Air blown through a flat server has to carry away most of a processor's 125 W through this finned block. It is soldered to a nickel-plated copper plate, 82 mm across the airflow and 108 mm along it. Measured from the plate's centre line, screw heads begin 29.5 mm to each side and must stay reachable from above. In line with the heads on each side stand shorter stacks of the same fins, which begin 28.2 mm from the centre line. The cover leaves 24 mm above the plate. Air enters the server at up to 35 °C and arrives at about 40 °C, warmed by the drives and the small high-pressure fans that it passes first. It should not escape upward before it has passed the whole length. Each server takes two blocks, which makes 200,000 a year.

Surface is what counts here, so I use many thin fins: 32 plates of 0.3 mm copper at 1.75 mm pitch, 22 mm high and 106 mm long. Both sides together give 32 x 2 x 22 x 106 mm² = 0.15 m². The block is 54.6 mm wide and stays about 2 mm clear of the screw heads on each side, and about 1 mm clear of the shorter stacks.

An extrusion can't reach this pitch at this height. Instead each fin is stamped from strip with a flange at top and bottom, and the fins are hooked together like a zipper. The lower flanges form a continuous floor for the solder. The upper ones close the channels, so air entering at one end has to leave at the other.

Copper conducts heat nearly twice as well as aluminium, which keeps the tops of such thin fins useful, and it solders readily to the plate. Nickel plating protects it.

The model, in FreeCAD:

```python
"""Middle fins. Zipper fins, about the middle of the underside; the air runs along y."""

import FreeCAD as App
import Part
from FreeCAD import Vector

FIN_H = 22
FIN = 0.3
FIN_PITCH = 1.75
FIN_STACKS = {"middle": (32, 106), "side": (8, 34)}  # plates, length

kind = "middle"

count, length = FIN_STACKS[kind]
width = (count - 1) * FIN_PITCH + FIN
channels = [
    Part.makeBox(
        FIN_PITCH - FIN,
        length,
        FIN_H - 2 * FIN,
        Vector(-width / 2 + FIN + i * FIN_PITCH, -length / 2, FIN),
    )
    for i in range(count - 1)
]
stack = Part.makeBox(width, length, FIN_H, Vector(-width / 2, -length / 2, 0)).cut(channels)

result = stack
Part.show(result)
```
